Each jaw of a seat gripper swings through 30° on a pin held between two cheek plates. The cheeks are 9.5 mm thick with 20 mm bores, and their outer faces are 69.9 mm apart. The jaw's hub between them runs on two PTFE-lined bushes of 20 mm bore, each 20 mm long, centred 14.5 mm either side of the middle. If the clamp's pressure regulator fails, cylinder and seat together load the pin with 5.8 kN. It must come out for new bushes with hand tools. The arm makes 200,000 lifts a year indoors, and 40 pins are needed in that time.

Lined bushes last only on a smooth, hard-wearing shaft, so the pin is turned from 42CrMo4 and ground to 19.97 mm. That slides through cheeks and bushes by hand.

Circlips hold it at both ends. They need only pliers, and there is no thread to work loose as the jaw swings. The grooves are 19 mm in diameter and 1.3 mm wide. They start 0.5 mm outside each cheek, so they lie beyond the loaded length and leave a little end float. With 4 mm of pin beyond each groove the length comes to 81.5 mm. The ends have 1 mm lead-ins to spare the bushes.

Between bush and cheek centres the lever is about 16 mm. Half the load, 2.9 kN, then bends the pin to about 58 MPa.

The model, in CadQuery:

```python
"""Jaw pin."""

import cadquery as cq

T10 = 9.53
LEAD = 1  # lead-in chamfer on seats, pilots and pins
PIN_PLAY = 0.03  # comes off each pin
CLIP_SHAFT, CLIP_GROOVE, CLIP_WIDE = 20, 19, 1.3  # DIN 471
PIN_END, PIN_FLOAT = 4, 0.5  # beyond a circlip's groove; between circlip and work
BEAM_WIDE = 50.8


def pin_length(grip):
    return grip + 2 * (PIN_FLOAT + CLIP_WIDE + PIN_END)


JAW_GRIP = BEAM_WIDE + 2 * T10

length = pin_length(JAW_GRIP)

pin = (
    cq.Workplane("XY")
    .circle((CLIP_SHAFT - PIN_PLAY) / 2)
    .extrude(length)
    .faces("|Z")
    .edges()
    .chamfer(LEAD)
)

for z in (PIN_END, length - PIN_END - CLIP_WIDE):
    groove = (
        cq.Workplane("XY", origin=(0, 0, z))
        .circle(CLIP_SHAFT)
        .circle(CLIP_GROOVE / 2)
        .extrude(CLIP_WIDE)
    )
    pin = pin.cut(groove)

result = pin
```
